One side of a robot's turning column needs a cover from just above the turntable to the top, 916 mm, that meets a matching cover at the middle of the back. It is screwed at its foot to the flank of a steel plate 227.8 mm wide, with M5 threads at x = -56 and 34, 9 mm above the cover's lower edge, and must follow that plate's back, a 162 mm radius about x = -35. At the top a 2 mm lid, welded on the cover's upper edge and screwed to the column's cap, holds it; the lid is open in front to 42 mm from the middle. In front an arm root 182 mm wide travels up and down past bellows 190 mm wide, and a bundle of leads comes out of the column's side at x = 51, 240 mm up, through a slot of 24 x 72 mm; 300 are needed a year.

At 300 a year a large cover is cheapest without a mould, so this is 2 mm DC01, cut flat by laser, bent and rolled. The side stands 116 mm from the middle, which leaves 0.1 mm to the plate's flank. The back is rolled to an outside radius of 165 mm and ends just short of the centre line.

In front the sheet turns inward as a lip. It ends 93.5 mm from the middle: 2.5 mm clear of the arm's root, and 1.5 mm over the edge of the bellows, so chips don't find a straight gap. The lip also stiffens the long free edge. Above the arm's travel it runs further in, to 42 mm, as a strip 14 mm high.

The slot for the leads is cut in the flat side, where a grommet sits well. Two 5.5 mm holes take the foot screws.

The model, in FreeCAD:

```python
"""Far hood half."""

import math
import FreeCAD as App
import Part
from FreeCAD import Vector

CLEARANCE = {3: 3.4, 4: 4.5, 5: 5.5, 6: 6.6, 8: 9, 10: 11, 12: 13.5}  # ISO 273, medium
NEAR = Vector(0, -1, 0)
FOOT_H = 34
PEDESTAL_H = 351
SHEET = 2
SEAM = 0.15
CASE_Z = FOOT_H + PEDESTAL_H
CASE_TOP = 46
RV_RISE = 47
RV_Z = CASE_Z + CASE_TOP
TABLE_Z = RV_Z + RV_RISE
TABLE_T = 22
PLATE_Z = TABLE_Z + TABLE_T
HOOD_TOP = 1420
HOOD_FRONT, HOOD_HALF, HOOD_BACK_R, HOOD_BACK_X, HOOD_ROLL, HOOD_LAND = -96, 116, 165, -35, 43, 3
HOOD_Z = PLATE_Z + 2
HOOD_H = HOOD_TOP - SHEET - HOOD_Z
WINDOW_HALF, WINDOW_TOP, LID_SLOT_HALF = 93.5, 1404, 42
HOOD_SCREW_X = (-56, 34)
HOOD_SCREW_Z = 511
BOX_PARTING = 51
HARNESS_SLOT = (24, 72)
HARNESS_SLOT_Z = 742


def polar(r, angle, centre):
    return centre + Vector(r * math.cos(math.radians(angle)), r * math.sin(math.radians(angle)), 0)


def line(start, end):
    return Part.LineSegment(start, end).toShape()


def arc(r, angles, centre):
    return Part.Arc(*(polar(r, a, centre) for a in angles)).toShape()


def hood_line(inset, lip):
    """The far half of the hood's outline, inset from its outside: from the lip's edge round the front corner, the side and the rear corner to the seam in the back."""
    r, back = 2 * SHEET - inset, HOOD_BACK_R - inset
    centre = Vector(HOOD_BACK_X, 0, 0)
    front = Vector(HOOD_FRONT + 2 * SHEET, HOOD_HALF - 2 * SHEET, 0)
    rear = polar(HOOD_LAND, HOOD_ROLL + 90, polar(HOOD_BACK_R - 2 * SHEET, HOOD_ROLL, centre))
    rear = Vector(rear.x, front.y, 0)
    return [
        line(Vector(HOOD_FRONT + inset, lip, 0), polar(r, 180, front)),
        arc(r, (180, 135, 90), front),
        line(polar(r, 90, front), polar(r, 90, rear)),
        arc(r, (90, 70, HOOD_ROLL), rear),
        line(polar(r, HOOD_ROLL, rear), polar(back, HOOD_ROLL, centre)),
        arc(back, (HOOD_ROLL, HOOD_ROLL / 2, SEAM), centre),
    ]


def hood_half():
    centre = Vector(HOOD_BACK_X, 0, 0)
    edges = hood_line(0, LID_SLOT_HALF) + hood_line(SHEET, LID_SLOT_HALF)
    edges.append(line(Vector(HOOD_FRONT, LID_SLOT_HALF, 0), Vector(HOOD_FRONT + SHEET, LID_SLOT_HALF, 0)))
    edges.append(line(*(polar(HOOD_BACK_R - inset, SEAM, centre) for inset in (0, SHEET))))
    profile = Part.Face(Part.Wire(Part.sortEdges(edges)[0]))
    half = profile.extrude(Vector(0, 0, HOOD_H))
    window = Part.makeBox(-HOOD_FRONT, WINDOW_HALF, WINDOW_TOP - HOOD_Z, Vector(HOOD_FRONT, 0, 0))
    half = half.cut(window)
    for x in HOOD_SCREW_X:
        at = Vector(x, HOOD_HALF, HOOD_SCREW_Z - HOOD_Z)
        half = half.cut(Part.makeCylinder(CLEARANCE[5] / 2, SHEET, at, NEAR))
    return half


def upright_slot(origin, w, h, depth):
    """A prism of an upright slot, from origin toward the near side."""
    r, s = w / 2, h / 2 - w / 2
    right_low, right_high = origin + Vector(r, 0, -s), origin + Vector(r, 0, s)
    left_low, left_high = origin + Vector(-r, 0, -s), origin + Vector(-r, 0, s)
    outline = Part.Wire([
        line(right_low, right_high),
        Part.Arc(right_high, origin + Vector(0, 0, h / 2), left_high).toShape(),
        line(left_high, left_low),
        Part.Arc(left_low, origin + Vector(0, 0, -h / 2), right_low).toShape(),
    ])
    return Part.Face(outline).extrude(NEAR * depth)


half = hood_half()
half = half.cut(upright_slot(Vector(BOX_PARTING, HOOD_HALF, HARNESS_SLOT_Z - HOOD_Z), *HARNESS_SLOT, SHEET))

result = half.removeSplitter()
Part.show(result)
```
